This is the outer boom of a folding drone arm. It carries a motor and propeller, and the motor's leads run inside it. Measure from its inner end.

- 0 to 46 mm: bonded into an aluminium socket of 35.1 mm bore, with an upright M3 safety bolt across it at 36 mm.
- 316 mm: rotor axis. Two split clamps of 35 mm bore, each 6 mm wide, grip the tube at 254 and 378 mm.
- The clamp at 254 mm has a 3 mm dowel that enters the tube from below, to stop it twisting.
- The leads keep a loose coil inside, which needs 28 mm of bore.

Proof load is 95 N upward at the rotor axis. It flies in light rain. Keep it cheap and light; 800 a year.

Bending at the socket's mouth decides the wall: 95 N × (316 − 46) mm = 25.7 N m. A tube of 35 mm outside and 33 mm inside has a section modulus of 883 mm³, so the stress is 29 MPa. Rolled phenolic laminate bears that with a 1 mm wall, and costs much less than carbon. It is more flexible, so the boom's vibration has to be tested with the motor on.

The 33 mm bore leaves ample room for the coil of leads. The tube is sawn to 387 mm, which puts 6 mm beyond the outer clamp.

A jig places the two drillings. The bolt hole is 3.4 mm and goes through both walls at 36 mm, inside the socket. The dowel hole is 3.2 mm, at 254 mm, and only in the lower wall.

The model, in OpenSCAD:

```openscad
// Rear arm tube.

$fn = 96;

ARM_LENGTH = 470;
REAR_HINGE = 150;
TUBE_D = 35;
TUBE_OVERHANG = 71;
TUBE_WALL = 1;
M3_CLEAR = 3.4;
KEY_D = 3;
SOCKET_FLOOR = 4;
CROSS_BOLT = 40;
POD_CLAMP_X = 62;
eps = 0.01;

module arm_tube(wall, length, bolt_at, key_at) {
    difference() {
        rotate([90, 0, 90])
            cylinder(d = TUBE_D, h = length);
        translate([-eps, 0, 0])
            rotate([90, 0, 90])
                cylinder(r = TUBE_D / 2 - wall, h = length + 2 * eps);
        translate([bolt_at, 0, 0])
            cylinder(d = M3_CLEAR, h = 2 * TUBE_D, center = true);
        translate([key_at, 0, -TUBE_D])
            cylinder(r = KEY_D / 2 + 0.1, h = TUBE_D);
    }
}

motor = ARM_LENGTH - REAR_HINGE - SOCKET_FLOOR;

arm_tube(TUBE_WALL, motor + TUBE_OVERHANG, CROSS_BOLT - SOCKET_FLOOR, motor - POD_CLAMP_X);
```
